A 50 ml vial hangs upside down in two small wire rings, and this part joins those rings to a clamp on a beam above. The clamp has a vertical 5.1 mm bore, open at the top, with a set screw from the side, and a flat front face 10.5 mm before the bore's axis. From that axis at the clamp's top, the vial's axis lies 43 mm forward; the rear of the upper ring's 3 mm wire is centred 17 mm forward and 123 mm down, and that of the lower ring, which bears the weight, 23.5 mm forward and 156 mm down. The vial is 41 mm across, a pull on its line brings the load to 10 N, alcohol is used daily, and the yearly number is 160.

One 5 mm wire of 304 can do the whole way from the bore to the lower ring, and both rings are welded to it.

It stands 16 mm deep in the bore, turns over in a half circle of 6.5 mm radius and comes down 13 mm before the bore's axis. There it touches the clamp's flat face, which keeps the basket from swinging round even if the set screw loosens.

The upper ring lies against the straight leg. The lower ring is narrower and sits 6.5 mm further forward, so the wire's end is cranked at 45° and passes under it. The vial's weight then presses the ring onto the wire instead of only shearing the weld.

10 N × 43 mm on 12.3 mm³ gives 35 MPa at the bore. It is passivated after welding.

The model, in CadQuery:

```python
"""Vial stem. The bore's axis meets the clamp's top at x = 0, y = 284, z = 760; forward is -Y and up is +Z."""

import math
import cadquery as cq

POST_Z = (351, 744)
RACK_Y = 300
CLAMP_Z = (-5, 16)
CLAMP_HOLE_Y = -16
STEM_D, RING_D, WIRE_R, STEM_PIN, CRANK = 5, 3, 6.5, 16, 45
PIN_Y, CLAMP_TOP = RACK_Y + CLAMP_HOLE_Y, POST_Z[1] + CLAMP_Z[1]
STEM_Y = PIN_Y - 2 * WIRE_R
RING_OFF = (STEM_D + RING_D) / 2 - 0.04  # the wires set down as they are welded
VIAL_RING = (26, 30, RING_D)
VIAL_SEAT = (19.5, 42, RING_D)
VIAL_SEAT_Z = 604
VIAL_Y = STEM_Y - RING_OFF - VIAL_RING[0]
CLIP_Z = 686


def sin(angle):
    return math.sin(math.radians(angle))


def cos(angle):
    return math.cos(math.radians(angle))


def tan(angle):
    return math.tan(math.radians(angle))


def stem_corners(ring_y=None, ring_z=None, wire=RING_D):
    """Corners (y, z) of a stem below its hook: straight, or cranked under a seat ring at that place."""
    if ring_y is None:
        return [(STEM_Y, CLAMP_TOP), (STEM_Y, CLIP_Z)]
    off = RING_OFF + (wire - RING_D) / 2
    y, z = ring_y + off * cos(CRANK), ring_z - off * sin(CRANK)
    return [(STEM_Y, CLAMP_TOP), (STEM_Y, z + (STEM_Y - y) / tan(CRANK)), (y - 4 * sin(CRANK), z - 4 * cos(CRANK))]


VIAL_STEM = stem_corners(VIAL_Y + VIAL_SEAT[0], VIAL_SEAT_Z)
top, bend, end = VIAL_STEM
setback = WIRE_R * tan(CRANK / 2)  # from the bend's corner to the ends of its arc

start = (PIN_Y, CLAMP_TOP - STEM_PIN)
path = (
    cq.Workplane("YZ")
    .moveTo(*start)
    .lineTo(PIN_Y, CLAMP_TOP)
    .threePointArc((PIN_Y - WIRE_R, CLAMP_TOP + WIRE_R), top)
    .lineTo(bend[0], bend[1] + setback)
    .tangentArcPoint((bend[0] - setback * sin(CRANK), bend[1] - setback * cos(CRANK)), relative=False)
    .lineTo(*end)
)

result = cq.Workplane("XY", origin=(0, *start)).circle(STEM_D / 2).sweep(path)
```
